- Closes the battery bay under a small indoor robot. Crews open it by hand, without tools, at every cell change.
- Datum: the bay's lower rim, 6 mm above the floor, and the bay's centre line.
- The bay is 59.2 mm wide and 56.8 long inside; its end walls are 2 thick, and the body is 64 wide outside.
- Each end wall has two openings, 4.4 wide and 1.7 high, 14.8 to each side, with their middles 2.25 above the rim. All four are flared towards the rear.
- Four AA cells lie lengthwise, 14.8 apart, with their undersides 1.85 above the rim. They must not rattle. Each weighs 26.5 g, and a contact spring presses it endwise with about 4 N.
- A drop throws the cells down with 25 N in all.
- The robot has to clear a 3 mm edge, so at most 3 mm is free below the rim.
- 20 doors a year.

All four openings face rearwards, so the door can slide forward into them and needs only one catch against sliding back.

- **Hooks:** four hooks, 4 mm wide and 1.3 thick, enter the openings. Each carries about 6 N in the drop, or 6 / 5.2 mm² = 1.2 MPa in shear.
- **Latch:** an 8 mm tongue between two slits has a 0.8 mm barb that springs up inside the rear wall. The barb's crest sits 15 mm from the root, so the strain is 1.5 x 1.5 x 0.8 / 15² = 0.8%, which PA12 bears repeatedly.
- **Process:** it is printed in nylon powder, lying flat, so that the tongue bends along its layers. No tooling is needed.
- **Plate:** 1.5 mm thick, it leaves 4.5 mm to the floor, or 4.3 when the door hangs by its hooks' 0.2 mm of play.
- **Cells:** eight pads, 1.7 mm high, stop 0.15 mm short of them, or 0.35 when the door hangs. They only catch the cells. The contact springs stop the rattle: friction at a cell's two ends, about 2 x 0.2 x 4 = 1.6 N, outdoes its weight of 0.26 N.
- **Hand:** side guides steer the door straight. Shallow grooves give the thumb a hold, and an arrow shows which way it opens.

CAD program (CadQuery, mm):

```python
"""Battery door. Guided by the side walls, it slides its four hooks forward into the end walls, and its latch springs up inside the rear wall.

z = 0 is the floor, and the bay's rim is at z = 6. x = 0 is the bay's centre line; -y is forward, and the bay runs from y = -15.85 to 40.95.
"""

import cadquery as cq

SIDES = (1, -1)  # left, right
WHEELBASE = 48
DRIVE_Y = -WHEELBASE / 2
MOTOR_W = 12
CELL_D, CELL_L, CELL_PITCH, CELL_Z = 14.3, 50.3, 14.8, 15
CONTACT_T = 0.5
BUTTON_H = 1
SPRING_H = 4.5
CELL_X = [(k - 1.5) * CELL_PITCH for k in range(4)]
WALL = 2
TUB_W = 64
TUB_BOTTOM = 6
FIT = 0.15  # play on each side of a bought part in a printed pocket
CHANNEL_W = MOTOR_W + 2 * FIT + 2 * WALL
BAY_W = 4 * CELL_PITCH
BAY_L = 2 * CONTACT_T + BUTTON_H + CELL_L + SPRING_H
BAY_FRONT = DRIVE_Y + CHANNEL_W / 2
BAY_REAR = BAY_FRONT + BAY_L
BAY_Y = BAY_FRONT + BAY_L / 2
TUB_REAR = BAY_REAR + WALL
SADDLE_Y = (BAY_Y - 16, BAY_Y + 16)
DOOR_T, HOOK_W, HOOK_Z, HOOK_T, HOOK_L, LEAD_IN = 1.5, 4, 7.6, 1.3, 2.1, 0.5
LATCH_W, LATCH_L, LATCH_BARB, HOOK_PLAY = 8, 18, 0.8, 0.2
GUIDE_L, GUIDE_T, GUIDE_H, GUIDE_LEAD_IN = 12, 1.6, 2.5, 0.8
THUMB_W, THUMB_PITCH, THUMB_RIBS, THUMB_DEEP, ARROW = 18, 2.4, 5, 0.6, 6

root, guide_x = TUB_REAR - LATCH_L, BAY_W / 2 - HOOK_PLAY
hook = (
    cq.Workplane("XY", origin=(0, -HOOK_L / 2, 0))
    .box(HOOK_W, HOOK_L, HOOK_T, centered=(True, True, False))
    .faces("<Y")
    .edges("not >Z")
    .chamfer(LEAD_IN)
)

door = (
    cq.Workplane("XY", origin=(0, BAY_Y + WALL / 2, TUB_BOTTOM - DOOR_T))
    .box(TUB_W, BAY_L + 3 * WALL, DOOR_T, centered=(True, True, False))
    .edges("|Z")
    .fillet(1.5)
)
door = door.cut(
    cq.Workplane("XY", origin=(0, 0, TUB_BOTTOM))
    .pushPoints([(s * (LATCH_W + 1) / 2, root + LATCH_L) for s in SIDES])
    .slot2D(2 * LATCH_L, 1, 90)
    .extrude(-DOOR_T)
)

for y in (BAY_FRONT + FIT, TUB_REAR + FIT):
    for s in SIDES:
        post = cq.Workplane("XY", origin=(s * CELL_PITCH, y + (WALL - FIT) / 2, TUB_BOTTOM)).box(
            HOOK_W, WALL - FIT, HOOK_Z + HOOK_T - TUB_BOTTOM, centered=(True, True, False)
        )
        door = door.union(post).union(hook.translate((s * CELL_PITCH, y, HOOK_Z)))

barb = (
    cq.Workplane("YZ", origin=(0, BAY_REAR - 0.05, TUB_BOTTOM))
    .polyline([(0, 0), (-0.9, LATCH_BARB), (-1.4, LATCH_BARB), (-3.4, 0)])
    .close()
    .extrude(LATCH_W / 2 - 1, both=True)
)
door = door.union(barb)

for y in SADDLE_Y:  # side guides
    guide = (
        cq.Workplane("XZ", origin=(guide_x, y, TUB_BOTTOM))
        .polyline([(0, 0), (0, GUIDE_H - GUIDE_LEAD_IN), (-GUIDE_LEAD_IN, GUIDE_H), (-GUIDE_T, GUIDE_H), (-GUIDE_T, 0)])
        .close()
        .extrude(GUIDE_L / 2, both=True)
    )
    door = door.union(guide).union(guide.mirror("YZ"))

pads = (  # pads under the cells
    cq.Workplane("XY", origin=(0, 0, TUB_BOTTOM))
    .pushPoints([(x, y) for x in CELL_X for y in (BAY_Y - 16, BAY_Y + 10)])
    .box(5, WALL, CELL_Z - CELL_D / 2 - FIT - TUB_BOTTOM, centered=(True, True, False))
)
door = door.union(pads)

# grooves for the thumb, and an arrow the way that it opens
grooves = (
    cq.Workplane("XY", origin=(0, 0, TUB_BOTTOM - DOOR_T))
    .pushPoints([(0, root - (k + 1) * THUMB_PITCH) for k in range(THUMB_RIBS)])
    .slot2D(THUMB_W, THUMB_PITCH / 2)
    .extrude(THUMB_DEEP)
)
arrow = (
    cq.Workplane("XY", origin=(0, root - THUMB_RIBS * THUMB_PITCH - ARROW, TUB_BOTTOM - DOOR_T))
    .transformed(rotate=(0, 0, 90))
    .polygon(3, ARROW)
    .extrude(THUMB_DEEP)
)
door = door.cut(grooves).cut(arrow)

result = door
```
